Design the soft working part of a robot vacuum's front roller. It beats dust and hair off the floor and throws them back toward a second roller.

Everything is measured from the roller's axis, which runs 17 mm above a hard floor. The part sits on a 5 mm square steel shaft and must turn with it without slipping or creeping along. There are 138.2 mm between the bearing's thrust face and the opposite wall. The housing curves round it at a radius of 19 mm.

The second roller lies 35 mm behind, is 36.4 mm across and turns the opposite way at the same speed. It has four rows of bristles at 90 degrees, and the two may overlap only if they mesh. Whenever a flat of this roller's shaft faces it, the gears hold two of its rows 45 degrees either side of the line between the axes.

Speed is 1,200 rpm, always one way; peak torque 0.12 N m. Owners pull hair off it by hand. Output: 50,000 a year.

Nothing in the task changes along the roller, so the part is one section, extruded in TPE of 60 Shore A and cut to 137 mm. That leaves 1.2 mm of end play in all.

Four vanes match the four rows of bristles, and stand 14 degrees ahead of the square's flats. A tip then crosses the line between the axes 36 degrees from the nearest row, so each passes through a gap in the other roller. They reach a radius of 18.2 mm, and 18.3 mm once the shaft has spread the hub. On a hard floor the tips are then bent by 1.3 mm, and 0.7 mm remains to the housing.

Each vane tapers from about 2.2 mm at the hub to 1.3 mm at the tip, which spreads the bending along it. The vanes are swept back by about 2 mm, and their tips trail and wipe instead of digging in. The part must therefore go on the right way round.

The hub is 14 mm across, with a 4.6 mm square hole. The square carries the torque, and the squeeze keeps the rubber from creeping along the shaft. An extruded hole of this size varies by about 0.2 mm either way, so 0.2 to 0.6 mm of squeeze is left; with a 4.92 mm hole, some parts would be 0.12 mm loose. The rubber is pushed on wet with alcohol.

The part in OpenSCAD (millimetres):

```openscad
// Beater.

$fn = 96;

ROLLER_Z = 17;
ROLLER_L = 137;
ROLLER_R = ROLLER_Z + 1.2;  // vanes and bristles press so far on a hard floor
VANES = 4;
VANE_LEAD = 14;
SQUARE = 5;

module vane() {
    polygon([
        [4, 1.2], [11, 1], [ROLLER_R - 0.1, -1.6],
        [ROLLER_R - 0.7, -2.8], [10.6, -0.9], [4, -1.2]
    ]);
}

module beater() {
    linear_extrude(height = ROLLER_L)
        difference() {
            union() {
                circle(r = 7);
                // the vanes are swept back, so that their tips trail on the floor
                for (i = [0 : VANES - 1])
                    rotate(VANE_LEAD + i * 360 / VANES)
                        vane();
            }
            square(SQUARE - 0.4, center = true);  // grips the shaft even when the hole comes out 0.2 wide
        }
}

beater();
```
